- Job: holds the top end of a springy landing leg on a drone.
- Leg: steel tube, 26 mm outside. Datum is its top end. Two 8.2 mm cross holes lie 12 and 74 mm below it.
- Body side: a flat 3 mm aluminium plate, parallel to the leg's axis and square to the cross holes. Two M8 bolts go through plate, block and leg.
- Worst landing: about 560 N m of bending in the leg at the block, plus the push along the leg. Allow 10 kN per bolt.
- Outdoors, with dust and rain. A bent leg must be replaceable.
- Four per aircraft, in two leg angles; 240 a year.

The bolts are 62 mm apart, so 560 N m puts 9.0 kN on each. With the push along the leg, 10 kN is the design load.

That load enters the block through the wall next to the plate. The block is 34 mm deep over a 26.2 mm bore, which leaves 3.9 mm there. The bearing stress is 10,000 / (8 x 3.9) = 320 MPa. Ordinary 6061-T6 yields at about 275, so the block is 7075-T6, which stands about 500.

Across the other direction it is 32 mm wide and 86 mm long, with 8 mm corner radii. It weighs about 117 g.

It is milled from sawn stock, and the cross holes are drilled in a jig so that they meet the leg's. The bore has 0.1 mm of play per side, so a leg slides out once its bolts are gone. Bore and holes follow the leg's own axis, so one block suits both leg angles.

Bare 7075 corrodes in rain, and faster against a steel leg, until the leg jams in its 0.1 mm of play. So the block is anodised all over once it is drilled, about 15 µm thick, which takes less than 0.01 mm of that play, and the leg is greased where it sits in the bore.

CAD program (CadQuery, mm):

```python
"""Leg block, anodised all over after drilling. The leg's top end is at z = 0, and Z runs down the leg."""

import cadquery as cq

GLUE = 0.1
LEG_D = 26
LEG_BLOCK = (32, 34, 86)
LEG_BLOCK_R = 8
LEG_BOLTS = (12, 74)
LEG_BOLT_HOLE = 8.2

block = (
    cq.Workplane("XY")
    .box(*LEG_BLOCK, centered=(True, True, False))
    .edges("|Z")
    .fillet(LEG_BLOCK_R)
    .faces(">Z")
    .workplane(origin=(0, 0, LEG_BLOCK[2]))
    .hole(LEG_D + 2 * GLUE)
)

bolt_holes = (
    cq.Workplane("XZ")
    .pushPoints([(0, z) for z in LEG_BOLTS])
    .circle(LEG_BOLT_HOLE / 2)
    .extrude(LEG_BLOCK[1], both=True)
)

result = block.cut(bolt_holes)
```
